This cover closes the body of a 90 g toy quadcopter and clicks its folding arms open and shut; from a datum on the floor under mid-body (x left, y aft, z up, mm) it meets the lower body at z 41 ahead of y -1, z 31 to y 27.4 and z 19 behind. Screws of 1.7 mm rise 2.7 past hollow posts with 2.7 sockets, 1 deep, at (±23.3, -38.4) and (±21.5, -17.5), tops at z 39.3, and (±21.5, 43), top at z 17.3; round the last two pairs turn arm rings, tops at z 42.5 and 20.5, whose opposite lobes reach radius 4.95, push 8 N, and rest on the left at 32° and 146° in front, 151.5° and 34.5° behind. It must also work a switch key at (0, 0.6, 37.8) with 0.25 travel, hold 6 mm foam on a sensor at (7.6, 15.2, 33.75), show lights on top and tail, and clear a 28 wide battery below z 28 at the tail; 500,000 a year.

The cover has to be a skin, a clamp and a detent track at once, so I mould it in ABS with a 1 mm wall, parted along the stepped seam.

Six bosses come down onto the posts. Each ends in a 2.6 mm spigot, 0.9 long, that centres it in the socket and gives the screw 3.6 mm of plastic, about twice its diameter.

Round each arm post stand two pairs of opposite ribs with tips at radius 4.6. A lobe is squeezed 0.35 mm as it passes, and each pair sits 7° short of the lobe's rest, so the arm stays pressed home. A web braces each pair and keeps the ring down.

The power button is an 8.4 mm tongue cut from the roof. Closing the 0.3 mm gap and pressing the key 0.25 mm bends its 3.1 mm neck about 0.085 rad, with 1.7% strain at its root. A cross of ribs backs the foam.

The part in build123d (millimetres):

```python
"""Top cover."""

import functools
import math
from build123d import *

WALL = 0.9
HOOD_WALL = 1
DRAFT = 1
LEAN, PIN_LEAN = math.tan(math.radians(DRAFT)), math.tan(math.radians(0.6))
BODY_PILOT = 1.35
BODY_BOSS = 3.9
LEAD_IN = 0.25
FRONT_PIVOT, REAR_PIVOT = (21.5, -17.5), (21.5, 43)
FRONT_ARM_Z, REAR_ARM_Z = 30.5, 8.5
FRONT_OPEN, REAR_OPEN = -26, 29.5
FRONT_FOLD, REAR_FOLD = 114, -117
NOSE_Y, TAIL_Y = -60.3, 59.6
SHOULDER = [(0, -61.2, 42), (15.5, -58, 3.5), (25.7, -47.4, 3.5), (28.4, -26, 90), (28.7, -8.8, 1.8), (14, 2.6, 1.8)]
WING = [(14, 24.9, 1.8), (28.4, 37.6, 1.8), (26.8, 51, 2.5), (16.2, TAIL_Y, 1.8)]
SPINE_BASE = [(18.9, -7, 1.5), (18.4, 29, 40), (17.6, 51, 5), (14.6, TAIL_Y - 0.5, 1.6)]
SPINE_TOP = [(18.2, -6, 1.5), (17.5, 29, 40), (15.4, 46, 5), (11.2, 53.6, 1.6)]
SPINE_Z = (27.5, 49)
TAIL_TOP, TAIL_FALL, TAIL_BLEND = 44.7, 10, 4  # height, slope and radius where the roof meets the tail face
CROWN = [(-64, 44.8, 15.2), (-43, 46.8, 15.2), (-22, 47.5, 15), (-1, 47.6, 14.6), (20, 47.3, 14), (41, 46.3, 12.7), (62, 43.2, 10.4)]  # y, height, half width of the middle panel
CROWN_DROP, FLANK_X, FLANK_DROP = 0.6, 32, 5.4
WING_TOP = [(24, 31.5), (62, 30.4)]  # y, height beside the spine
WING_RIDGE_X, WING_SLOPE = 14, 0.38
FRONT_SEAM, WAIST_SEAM, REAR_SEAM = 41, 31, 19
WAIST_Y = (-1, 27.4)
NOSE_SCREW = (23.3, -38.4)
BUTTON_Y, BUTTON_D, BUTTON_GAP, BUTTON_NECK, BUTTON_ROOT_Y = 0.6, 8.4, 0.6, 3.6, 7.5
PLUNGER_Y, PLUNGER_D, PLUNGER_GAP = -0.5, 2.2, 0.3
LIGHT_Y, LIGHT_W = (11.5, 34), 4.2
TAIL_LIGHT_Z, TAIL_LIGHT_W = (33, 37.6), 13.2
WING_GROOVE_Y = (41.5, 43.5, 45.5)
TUNNEL_HALF = 14.3
TUNNEL_TOP = 28.3
BOARD_T = 0.8
BOARD_Z = 32
BAROMETER_AT, BAROMETER_SIZE = (7.6, 15.2), (2.5, 2, 0.95)
FOAM_W, FOAM_T, FOAM_SQUEEZE = 6, 6, 0.9
FOAM_Z = BOARD_Z + BOARD_T + BAROMETER_SIZE[2] - FOAM_SQUEEZE
SWITCH_H = 5
SWITCH_TOP = BOARD_Z + BOARD_T + SWITCH_H
ROOT_Z = (3.5, 10.2)
RING_T = 1.8
LOBE_TURN = 58
RING_PLAY = 0.1
DETENT_R, DETENT_D, DETENT_LEAD = 4.6, 1.5, 7  # to the ribs' tips, their width, and the degrees from a lobe at rest to its rib


def polar(r, angle, centre=(0, 0)):
    return centre[0] + r * math.cos(math.radians(angle)), centre[1] + r * math.sin(math.radians(angle))


def both(point):
    """A place on the left and its twin on the right."""
    return [point, (-point[0], *point[1:])]


def corner(before, at, after):
    """The circle (x, y, r) that rounds a corner of an anticlockwise outline; r is negative in a hollow corner."""
    a, b = (Vector(*before[:2]) - Vector(*at[:2])).normalized(), (Vector(*after[:2]) - Vector(*at[:2])).normalized()
    centre = Vector(*at[:2]) + (a + b).normalized() * (at[2] / math.sin(math.radians(a.get_angle(b)) / 2))
    return centre.X, centre.Y, math.copysign(at[2], b.cross(a).Z)


def rounded(points):
    return [corner(points[k - 1], p, points[(k + 1) % len(points)]) for k, p in enumerate(points)]


def symmetric(half):
    return rounded(half + [(-x, y, r) for x, y, r in reversed(half) if x])


def outline(circles, z=0, inside=0):
    """The face within a band that is drawn round the circles, set in by inside."""
    rims = [(Vector(x, y, z), r - inside) for x, y, r in circles]
    normals = []
    for (a, ra), (b, rb) in zip(rims, rims[1:] + rims[:1]):
        turn = math.atan2(b.Y - a.Y, b.X - a.X) - math.acos((ra - rb) / (b - a).length)
        normals.append(Vector(math.cos(turn), math.sin(turn)))
    edges = []
    for k, (centre, r) in enumerate(rims):
        first, last, (ahead, ahead_r) = normals[k - 1], normals[k], rims[(k + 1) % len(rims)]
        middle = Vector(last.Y - first.Y, first.X - last.X).normalized() * math.copysign(1, r)
        edges += [Edge.make_three_point_arc(centre + first * r, centre + middle * r, centre + last * r), Edge.make_line(centre + last * r, ahead + last * ahead_r)]
    return Face(Wire(edges))


def tiers(*levels):
    """A ruled loft through (circles, z, inside) levels."""
    return Solid.make_loft([outline(*level).outer_wire() for level in levels], ruled=True)


def drafted(circles, z0, z1, inside=0):
    """An outline that holds at z0 and draws in toward z1."""
    return tiers((circles, z0, inside), (circles, z1, inside + abs(z1 - z0) * LEAN))


def post(at, root, tip, d, lean=LEAN):
    """A boss, or the pin that cores a hole: d across at its tip, drafted toward its root."""
    base = Plane((*at, root), z_dir=(0, 0, tip - root))
    return Solid.make_cone(d / 2 + abs(tip - root) * lean, d / 2, abs(tip - root), base) if lean else Solid.make_cylinder(d / 2, abs(tip - root), base)


def pointed(at, root, tip, d):
    """A boss that enters a bore: d across behind its lead-in."""
    boss = post(at, root, tip, d, PIN_LEAN)
    return boss.chamfer(LEAD_IN, None, boss.faces().sort_by(Axis.Z)[-1 if tip > root else 0].edges())


def fin(xs, ys, root, tip, lean=LEAN):
    """A rib, or the steel that cores a slot: xs by ys at its tip, drafted toward its root."""
    (x0, x1), (y0, y1) = sorted(xs), sorted(ys)
    rims = [Wire.make_polygon([(x0 - g, y0 - g, z), (x1 + g, y0 - g, z), (x1 + g, y1 + g, z), (x0 - g, y1 + g, z)]) for z, g in ((root, abs(tip - root) * lean), (tip, 0))]
    return Solid.make_loft(rims, ruled=True)


def about(middle, width):
    return middle - width / 2, middle + width / 2


def across(profile, half=60):
    """A (y, z) profile drawn out along x."""
    return Solid.extrude(Face(Wire.make_polygon([(-half, y, z) for y, z in profile])), (2 * half, 0, 0))


def along(profile, ys):
    """An (x, z) profile drawn out along y."""
    return Solid.extrude(Face(Wire.make_polygon([(x, ys[0], z) for x, z in profile])), (0, ys[1] - ys[0], 0))


def pair(shape):
    """A feature on the left and its mirror image on the right."""
    return [shape, shape.mirror(Plane.YZ)]


HINGES = [(FRONT_PIVOT, FRONT_ARM_Z, FRONT_OPEN, FRONT_FOLD, FRONT_SEAM), (REAR_PIVOT, REAR_ARM_Z, REAR_OPEN, REAR_FOLD, REAR_SEAM)]
POST_TOP = 8.8
BOSS_END = 20
SPIGOT_D, SPIGOT_L = 2.6, 0.9  # on each boss of the top cover, into its post


def below_seam():
    """All that lies under the stepped seam between the lower body and the top cover."""
    return across([(-90, -20), (90, -20), (90, REAR_SEAM), (WAIST_Y[1] + 0.2, REAR_SEAM), (WAIST_Y[1] - 0.2, WAIST_SEAM), (WAIST_Y[0] + 0.2, WAIST_SEAM), (WAIST_Y[0] - 0.2, FRONT_SEAM), (-90, FRONT_SEAM)])


@functools.cache
def crown(inside=0):
    """The roof line: a crowned middle panel, with a crease to each falling flank."""
    with BuildPart() as roof:
        for y, height, half in CROWN:
            top = height - inside
            with BuildSketch(Plane.XZ.offset(-y)):
                with BuildLine():
                    ThreePointArc((-half, top - CROWN_DROP), (0, top), (half, top - CROWN_DROP))
                    for side in (1, -1):
                        SagittaArc((side * half, top - CROWN_DROP), (side * FLANK_X, top - FLANK_DROP), side * 0.15)
                    Polyline((FLANK_X, top - FLANK_DROP), (FLANK_X, 0), (-FLANK_X, 0), (-FLANK_X, top - FLANK_DROP))
                make_face()
        loft()
    return roof.part


def wing_roof(inside):
    rims = []
    for y, height in WING_TOP:
        top = height - inside * 1.07
        low = top - WING_SLOPE * (FLANK_X - WING_RIDGE_X)
        rims.append(Wire.make_polygon([(x, y, z) for x, z in [(FLANK_X, 0), (FLANK_X, low), (WING_RIDGE_X, top), (-WING_RIDGE_X, top), (-FLANK_X, low), (-FLANK_X, 0)]]))
    return Solid.make_loft(rims, ruled=True)


def tail_face(z, inside=0):
    """The y of the leaning tail face at that height."""
    return SPINE_BASE[-1][1] - inside + (SPINE_TOP[-1][1] - SPINE_BASE[-1][1]) * (z - SPINE_Z[0]) / (SPINE_Z[1] - SPINE_Z[0])


def tail_blend(inside):
    """The side view within which the roof rounds into the tail face."""
    edge = (tail_face(TAIL_TOP) + 0.1, TAIL_TOP)
    side = [(NOSE_Y - 10, 0, 2), (tail_face(0) + 0.1, 0, 2), (*edge, TAIL_BLEND), (*polar(2 * (TAIL_Y + 5), 180 - TAIL_FALL, edge), 2)]
    return Solid.extrude(Plane.YZ.offset(-FLANK_X) * outline(rounded(side), inside=inside), (2 * FLANK_X, 0, 0))


@functools.cache
def hood(inside=0):
    """The top cover's skin; with inside, the room under it, which is open below."""
    past = 2 if inside else 0
    with BuildPart() as skin:
        add(drafted(symmetric(SHOULDER), FRONT_SEAM - past, SPINE_Z[1], inside - past * LEAN))
        add(tiers((symmetric(SPINE_BASE), REAR_SEAM - past, inside - 0.15), (symmetric(SPINE_BASE), SPINE_Z[0], inside), (symmetric(SPINE_TOP), SPINE_Z[1], inside)))
        add(crown(inside), mode=Mode.INTERSECT)
        add(tail_blend(inside), mode=Mode.INTERSECT)
        add(drafted(symmetric(WING), REAR_SEAM - past, WING_TOP[0][1] + 1, inside - past * LEAN) & wing_roof(inside))
    return skin.part


def body_screws():
    """Place of the screws that join the two body halves, on the left, and the z from which their heights are counted."""
    return [(NOSE_SCREW, FRONT_ARM_Z)] + [(pivot, z) for pivot, z, *_ in HINGES]


def detent_ribs(hinge):
    """For each end of the fold, two opposite ribs that the ring's lobes snap past, and a web that braces them and keeps the ring down"""
    pivot, z, angle, fold, _ = hinge
    hand = math.copysign(1, fold)
    turns = (angle + hand * (180 + LOBE_TURN + DETENT_LEAD), angle + fold + hand * (LOBE_TURN - DETENT_LEAD))
    top, r = z + ROOT_Z[1], DETENT_D / 2
    ribs = [post((DETENT_R + r, 0), SPINE_Z[1], top + 0.3, DETENT_D, PIN_LEAN), drafted([(-DETENT_R - r, 0, r), (-DETENT_R - 5, 0, r)], top + 12, top + 0.3, -0.2)]
    web = fin(about(0, 2 * DETENT_R + DETENT_D), about(0, WALL), SPINE_Z[1], top + RING_T + RING_PLAY, PIN_LEAN)
    return [Location(pivot, turn) * feature for turn in turns for feature in (*ribs, web)]


def battery_mouth():
    return fin((-TUNNEL_HALF, TUNNEL_HALF), (TAIL_Y - 3, TAIL_Y + 20), REAR_SEAM - 1, TUNNEL_TOP)


def tail_window():
    low, high = TAIL_LIGHT_Z
    return Solid.make_loft([Wire.make_polygon([(-w, y, low), (w, y, low), (w, y, high), (-w, y, high)]) for w, y in ((TAIL_LIGHT_W / 2, TAIL_Y - 8), (TAIL_LIGHT_W / 2, TAIL_Y + 1))], ruled=True)


@functools.cache
def make_top_cover():
    with BuildPart() as cover:
        add(hood())
        add(hood(HOOD_WALL), mode=Mode.SUBTRACT)
        add(below_seam(), mode=Mode.SUBTRACT)
        add([battery_mouth(), tail_window()], mode=Mode.SUBTRACT)
        # screw bosses, which are the upper ends of the arm posts, and the detent ribs
        bosses = [(at, z, crown if z == FRONT_ARM_Z else wing_roof) for left, z in body_screws() for at in both(left)]
        add([pointed(at, z + BOSS_END, z + POST_TOP, BODY_BOSS) & roof(HOOD_WALL / 2) for at, z, roof in bosses])
        add([pointed(at, z + POST_TOP, z + POST_TOP - SPIGOT_L, SPIGOT_D) for at, z, _ in bosses])
        inner = [twin for hinge in HINGES for rib in detent_ribs(hinge) for twin in pair(rib)]
        inner.append(post((0, PLUNGER_Y), SPINE_Z[1], SWITCH_TOP + PLUNGER_GAP, PLUNGER_D))
        # a cross of ribs carries the barometer's foam
        inner += [Location(BAROMETER_AT, turn) * fin(about(0, FOAM_W - 1), about(0, WALL), SPINE_Z[1], FOAM_Z + FOAM_T, PIN_LEAN) for turn in (0, 90)]
        add([feature & hood(HOOD_WALL / 2) for feature in inner])
        pilot_end = BODY_PILOT - 2 * PIN_LEAN * (BOSS_END - POST_TOP + SPIGOT_L)
        add([post(at, z + POST_TOP - SPIGOT_L - 0.1, z + BOSS_END, pilot_end, PIN_LEAN) & roof(HOOD_WALL + 0.1) for at, z, roof in bosses], mode=Mode.SUBTRACT)
        # the power button is a tongue of the cover, ahead of the light slot
        with BuildSketch(Plane.XY.offset(SPINE_Z[1])):
            for grow, mode in ((BUTTON_GAP, Mode.ADD), (0, Mode.SUBTRACT)):
                with Locations((0, BUTTON_Y)):
                    Circle(BUTTON_D / 2 + grow, mode=mode)
                    Rectangle(BUTTON_NECK + 2 * grow, BUTTON_ROOT_Y - BUTTON_Y, align=(Align.CENTER, Align.MIN), mode=mode)
            with Locations((0, sum(LIGHT_Y) / 2)):
                SlotOverall(LIGHT_Y[1] - LIGHT_Y[0], LIGHT_W, rotation=90)
        extrude(amount=-4, mode=Mode.SUBTRACT)
        for y in WING_GROOVE_Y:
            x = WING[1][0] + (WING[2][0] - WING[1][0]) * (y - WING[1][1]) / (WING[2][1] - WING[1][1])
            add(pair(along([(x + 1, REAR_SEAM + 2), (x - 0.3, REAR_SEAM + 2), (x - 0.45, 25.7), (x - 2, 26.5), (x - 2, 29), (x + 1, 29)], about(y, 0.9))), mode=Mode.SUBTRACT)
    return cover.part


result = make_top_cover()
```
